A sprung arm clamps a food cutter's lid by pressing on its middle, and this is the piece it presses on. It also holds the lid's two layers together.

Datum: the lid's top face, on its axis. The lid is 3 mm clear plastic with a 10.5 mm hole, over a 1 mm steel liner with the same hole. Below them a hand nut with an M10 thread, 22 mm deep, pulls up against the liner.

The arm is a 9 mm polished steel rod. It swings in sideways, level, on a radius of 185 mm, and presses with about 100 N once its underside is 6 mm above the datum. Left free it would sit 3 mm lower, so it has to be led up. It should then rest steadily, even a few millimetres off centre.

Cooks take it apart by hand for washing. Needed: 2,000 a year.

The arm arrives 3 mm low and has to climb, so the head is a low dome: 32 mm across at the lid and 6 mm high. Its flank is one arc that runs smoothly into a 16 mm flat. The arm slides up without a step, and on the flat it can be up to 8 mm off centre without losing height or pressure.

White acetal slides well on polished steel without grease, doesn't scratch it, and stands hot washing. The 32 mm base spreads the 100 N over the clear lid.

Under the head a 10 mm stem, threaded M10, goes 24 mm down. After 4 mm of lid and liner, 20 mm are left in the nut, 2 mm short of its thread's end, so the layers are clamped before the stem bottoms. That much thread suits plastic that is undone daily. It is turned from bar, stem first and then the dome, with a 1 mm chamfer to start the thread.

CAD program (FreeCAD, mm):

```python
"""Lid knob. The arm rides up its round flank onto the flat."""

import math

import FreeCAD as App
import Part
from FreeCAD import Vector

KNOB_D, KNOB_TOP_D, KNOB_H = 32, 16, 6
KNOB_STEM = 24

r, flat = KNOB_D / 2, KNOB_TOP_D / 2

# the flank leaves the flat tangentially and ends at the rim
flank_r = ((r - flat) ** 2 + KNOB_H ** 2) / (2 * KNOB_H)
a = math.atan2(KNOB_H, r - flat)
rim = Vector(r, 0, 0)
top = Vector(flat, 0, KNOB_H)
mid = Vector(flat + flank_r * math.sin(a), 0, KNOB_H - flank_r * (1 - math.cos(a)))

lines = Part.makePolygon([rim, Vector(0, 0, 0), Vector(0, 0, KNOB_H), top])
flank = Part.Arc(top, mid, rim).toShape()
profile = Part.Face(Part.Wire(lines.Edges + [flank]))
knob = profile.revolve(Vector(0, 0, 0), Vector(0, 0, 1), 360)

stem = Part.makeCylinder(10 / 2, KNOB_STEM, Vector(0, 0, -KNOB_STEM))
end_edges = [e for e in stem.Edges if e.CenterOfMass.z < -KNOB_STEM + 0.1]
stem = stem.makeChamfer(1, end_edges)

result = knob.fuse(stem)
Part.show(result)
```
